Design the anticlockwise propeller (seen from above) for a caged indoor toy drone.

- Datum: the motor's upper end face, on the shaft axis.
- The shaft is plain, 0.8 mm across, and stands 4.5 mm above the face. The propeller must stay on it without glue and come off for service.
- The parts underneath reach 1.25 mm above the face round the shaft, and 1.5 mm under the blade tips.
- The nearest cage strut is 18.2 mm from the axis.
- Lift: 10.7 gf in free air at 35,000 rpm, for at most 0.4 mN m.
- The drive's peak rating is 42,500 rpm at 0.56 mN m.
- Blades will hit fingers, curtains and floors.
- A clockwise propeller is used on the same craft, so the assembler must be able to tell them apart. Beside each motor the cover bears one pip for an anticlockwise propeller, or two for a clockwise one.
- Two per craft, 600,000 a year.

Lift from a small disc calls for all the diameter there is. Two blades reach 17 mm from the axis, which leaves 1.2 mm to the strut. Polypropylene bends when a blade strikes something, and it moulds in one shot.

The blade is 6.2 mm wide at 10 mm radius and twists from 40 degrees at the root to 11 at the tip, for a pitch of about 21 mm over its outer half. It is 0.8 mm thick in the middle and 0.4 mm at the edges, so that it fills. Lift and torque are still to be tested.

At 42,500 rpm the tip runs at 76 m/s. An even blade would see 900 x 76² / 2 = 2.6 MPa; this root is about half as wide as the middle, so about 5 MPa, which is low for PP.

The bore is 2.7 mm deep and, past its lead-in, grips about 2.4 mm of shaft. Three flats, 0.74 mm across their inscribed circle, grip it, with free space between them. They must hold 0.56 / 0.4 = 1.4 N at the shaft's surface. One pip on each blade marks the hand.

The model, in CadQuery:

```python
"""Propeller CCW. z = 0 is the underside of its hub, 1.8 mm above the motor's upper end face; PROP_Z and MOTOR_Z are heights above the craft's feet."""

import math
import cadquery as cq

LEAD_IN = 0.3
PIP_R, PIP_H, PIP_PITCH = 0.7, 0.2, 1.3  # one pip marks an anticlockwise blade and its place, two a clockwise one
PIP_FROM = 15  # the latitude at which a pip's ball is cut off
BLADE_PIP_ROW = 2
PROP_Z = 24.3
PROP_HUB_D, PROP_HUB_H, PROP_HUB_EDGE_R = 3.8, 3.8, 1.2
PROP_GRIP = 0.06  # on the diameter: tight over three flats of a ground core pin, and as free between them
BLADE_LAND, BLADE_T = 0.4, 0.8  # at the edges and in the middle: as thin as the mould fills
BLADE_CAMBER = 0.06  # of the blade's width
BLADE_ROWS = [(1, 2.4, 40, 1.45), (3, 3.3, 35, 1.5), (6.5, 5.2, 25, 1.65), (10, 6.2, 19, 1.75), (13, 6.1, 15, 1.8), (15.8, 5.3, 12, 1.85), (16.9, 4, 11, 1.9)]
MOTOR_L = 15
MOTOR_Z = 7.5
SHAFT_D, SHAFT_L = 0.8, 4.5


def tan(degrees):
    return math.tan(math.radians(degrees))


def pips(hand):
    """How far from the middle of their row the pips of that hand stand."""
    return [0] if hand > 0 else [-PIP_PITCH / 2, PIP_PITCH / 2]


def camber_line(row, hand, edge=0, middle=0):
    """Trailing end, middle and leading end (y, z) of a blade's section, raised by edge and middle; hand 1 lifts when it turns anticlockwise."""
    _, width, angle, height = row
    ends = [(way * hand * width / 2, height + way * width / 2 * tan(angle) + edge) for way in (-1, 1)]
    return [ends[0], (0, height + BLADE_CAMBER * width + middle / math.cos(math.radians(angle))), ends[1]]


hand = 1

sections = []
for row in BLADE_ROWS:
    face, back = (camber_line(row, hand, side * BLADE_LAND / 2, side * BLADE_T / 2) for side in (-1, 1))
    sections.append(
        cq.Workplane("YZ", origin=(row[0], 0, 0))
        .moveTo(*face[0])
        .threePointArc(face[1], face[2])
        .lineTo(*back[2])
        .threePointArc(back[1], back[0])
        .close()
        .val()
    )
blade = cq.Workplane(obj=cq.Solid.makeLoft(sections))

row = BLADE_ROWS[BLADE_PIP_ROW]
crest = camber_line(row, hand, middle=BLADE_T / 2 + PIP_H - PIP_R)[1]
pip_middle = PIP_R * (1 + math.sin(math.radians(PIP_FROM))) / 2
pip = (
    cq.Workplane("XY")
    .sphere(PIP_R, angle1=PIP_FROM, angle2=90)
    .translate((0, 0, -pip_middle))
    .rotate((0, 0, 0), (1, 0, 0), hand * row[2])
)
for at in pips(hand):
    blade = blade.union(pip.translate((row[0] + at, *crest)))

bore_r, bore_h = (SHAFT_D + PROP_GRIP) / 2, MOTOR_Z + MOTOR_L + SHAFT_L - PROP_Z
hub = (
    cq.Workplane("XZ")
    .lineTo(PROP_HUB_D / 2, 0)
    .lineTo(PROP_HUB_D / 2, PROP_HUB_H - PROP_HUB_EDGE_R)
    .tangentArcPoint((PROP_HUB_D / 2 - PROP_HUB_EDGE_R, PROP_HUB_H), relative=False)
    .lineTo(0, PROP_HUB_H)
    .close()
    .revolve(360, (0, 0), (0, 1))
)
bore = (
    cq.Workplane("XY")
    .circle(bore_r)
    .extrude(bore_h)
    .intersect(
        cq.Workplane("XY")
        .polygon(3, (SHAFT_D - PROP_GRIP) / math.cos(math.pi / 3))
        .extrude(bore_h)
    )
)
lead_in = cq.Workplane(obj=cq.Solid.makeCone(bore_r + LEAD_IN, 0, bore_r + LEAD_IN))

result = (
    hub.union(blade)
    .union(blade.rotate((0, 0, 0), (0, 0, 1), 180))
    .cut(bore)
    .cut(lead_in)
)
```
